It closes the lower end of a walking robot's shin and holds the rubber foot.

Datum: centre of the foot's flat top, z up the leg, x forward in the shin.
1. The shin is a sheet channel, open at the back, ending at z 0. Its side walls are 1.52 mm thick with inner faces at y ±12.93; the front wall's inner face is at x 9.06, and the bevels between them start at x 3.6.
2. Each side wall has 2.2 mm holes at x 0, z 4.3 and 9.7.
3. The foot is 18 mm across, with an M3 thread 5.2 mm deep in its middle. It wears, and must be replaceable.
4. The foot pushes up with 12.5 N at every step, and sideways with up to half of that.
5. Indoor floors, now and then wet.
6. 72 a year.

The part is a small U: a 3 mm base for the foot and two tabs that fill the channel between its side walls. Seventy-two a year don't pay for an injection mould, so it is sintered in PA12, which takes repeated steps and moisture. Sintering can leave the part 0.3 mm too wide, and tabs drawn to the channel's full 25.86 mm would then not go in. So each tab stands 0.15 mm clear of its wall, which makes 25.56 mm over both; the screws then draw the walls on to them.

Thread-forming screws, 2 x 7 mm, go through the sheet into 1.7 mm pilot holes. After 1.52 mm of sheet they reach 5.48 mm in, so the tabs are 5.5 thick and the tips stay out of the space between them. The step's 12.5 N is about 3 N a screw. Its sideways 6.25 N acts at the floor, 10.4 mm below the foot's flat and so 17.4 mm below the middle of the screws. Fore and aft, that tilts the bracket with 109 N mm and brings the worst screw to about 12 N. Over 2 x 5.48 mm of PA12 this is 1.1 MPa, which it bears easily.

The base widens to a disc of 17.6 mm, which backs nearly all of the foot's flat and clears the front wall by 0.26 mm. A 3.4 mm hole in its middle passes the foot's screw from above. The tabs leave 14.6 mm between them for its washer and a driver. To change a worn foot, the four side screws free it together with the bracket, and the fifth parts the two.

The part in FreeCAD (millimetres):

```python
"""Foot bracket. Closes the end of the shin; origin on the foot's flat."""

import FreeCAD as App
import Part
from FreeCAD import Vector

T = 1.52
CLEAR = {2: 2.2, 2.5: 2.8, 3: 3.4}
FAR = 300  # a cut right through
FOOT_R = 9
SERVO_FACE = 14.5
CASE_OUT = SERVO_FACE + T  # outside of a sheet that lies on the knee servo's case
WRAP_PLAY = 0.1  # a side, between that case and the bent shield that slides over it
WRAP_OUT = CASE_OUT + WRAP_PLAY
SHIN_PLAY = 0.15  # a side, between that shield and the shin's channel, which slides into it
SHIN_HALF = WRAP_OUT - T - SHIN_PLAY
SHIN_BOTTOM = -115.3
FOOT_SCREWS, FOOT_TAB_W, FOOT_TAB_H = (-105.6, -111), 7.4, 13.2
FOOT_TAB_T, FOOT_BASE, FOOT_PILOT = 5.5, 3, 1.7
FOOT_PLAY = 0.15  # a side, between the tabs and the channel, since sintering can leave the part 0.3 too wide


def about_y(half):
    return [*half, *[(-x, y) for x, y in reversed(half)]]


outer = SHIN_HALF - T - FOOT_PLAY
inner = outer - FOOT_TAB_T

corners = about_y([(outer, 0), (outer, FOOT_TAB_H), (inner, FOOT_TAB_H), (inner, FOOT_BASE)])
points = [Vector(-FOOT_TAB_W / 2, y, z) for y, z in corners]
profile = Part.Face(Part.makePolygon(points + points[:1]))
bracket = profile.extrude(Vector(FOOT_TAB_W, 0, 0))

# the tabs' top edges that run along x
tips = [
    e for e in bracket.Edges
    if abs(e.CenterOfMass.x) < 0.01 and e.CenterOfMass.z > FOOT_TAB_H - 0.01
]
bracket = bracket.makeFillet(1, tips)

bracket = bracket.fuse(Part.makeCylinder(FOOT_R - 0.2, FOOT_BASE)).removeSplitter()

holes = [Part.makeCylinder(CLEAR[3] / 2, 2 * FAR, Vector(0, 0, -FAR))]
for z in FOOT_SCREWS:
    holes.append(Part.makeCylinder(FOOT_PILOT / 2, 2 * FAR, Vector(0, -FAR, z - SHIN_BOTTOM), Vector(0, 1, 0)))
for hole in holes:
    bracket = bracket.cut(hole)

result = bracket.removeSplitter()
Part.show(result)
```
